The neutral point of a three-phase motor winding has to join one end of each of twelve coils. 3,000 are needed a year.

- Coil ends to join: 1.06 mm copper wires that stand along the axis, at x = 54, y = −4 mm, repeated every 30°. They are laser welded.
- The coils' other ends stand at x = 54, y = +4 mm, repeated every 30°. They are at another voltage; keep at least 3 mm away.
- Seat: a flat insulating floor with a centring step, 83.7 mm diameter and 1.2 mm high. An insulating tray comes down on the step.
- Current: 5.8 A rms lasting and 15 A rms in short peaks in each coil. Any three neighbours belong to three different phases.
- Surroundings: 130 °C, cast in resin afterwards.

Copper sheet of 1.2 mm fills the height of the step exactly, so the tray above lies flat. The 84 mm bore drops over the step with 0.15 mm of play all round.

The band is 6 mm wide, which gives 7.2 mm². The currents of three neighbouring coils cancel, so no stretch carries more than one coil's 15 A, or 2.1 A/mm². A narrower band would do electrically; this width keeps the ring stiff in handling.

Twelve tabs, 3.8 mm wide, reach out to the wires. Each has a 1.2 mm hole, and 1.3 mm of copper round it to melt into the weld. With an outside of 96 mm the band, like the tabs, stays over 5 mm from the wires it must avoid.

Laser cutting needs no die for this twelve-armed outline, and tumbling takes off the burr.

CAD program (build123d, mm):

```python
"""Star ring."""

from functools import cache
from math import cos, radians, sin
from build123d import *

SLOTS = 12
SLOT_PITCH = 360 / SLOTS
TAIL_R = 54
TAIL_SIDE = 4
BUS_OD, BUS_ID, BUS_T, BUS_TAB_W, BUS_HOLE = 96, 84, 1.2, 3.8, 1.2
TERMINAL_R, TERMINAL_W, TERMINAL_HOLE, TERMINAL_ANGLE = 58.5, 5.8, 2.8, SLOT_PITCH / 2  # only for a ring that takes a lead; the star ring has no terminal


def polar(r, angle):
    return r * cos(radians(angle)), r * sin(radians(angle))


@cache
def bus_ring(tabs, side, terminal):
    """A flat copper ring with a tab for each coil end that it takes."""
    reach = TAIL_R - BUS_OD / 2 + 3
    with BuildPart() as ring:
        with BuildSketch():
            Circle(BUS_OD / 2)
            Circle(BUS_ID / 2, mode=Mode.SUBTRACT)
            with PolarLocations(0, tabs):
                with Locations((TAIL_R - reach / 2, side * TAIL_SIDE)):
                    SlotCenterToCenter(reach, BUS_TAB_W)
                with Locations((TAIL_R, side * TAIL_SIDE)):
                    Circle(BUS_HOLE / 2, mode=Mode.SUBTRACT)
            if terminal:
                with PolarLocations((TERMINAL_R + BUS_OD / 2 - 2) / 2, 1, TERMINAL_ANGLE):
                    SlotCenterToCenter(TERMINAL_R - BUS_OD / 2 + 2, TERMINAL_W)
                with Locations(polar(TERMINAL_R, TERMINAL_ANGLE)):
                    Circle(TERMINAL_HOLE / 2, mode=Mode.SUBTRACT)
        extrude(amount=BUS_T)
    return ring.part


result = bus_ring(SLOTS, -1, False)
```
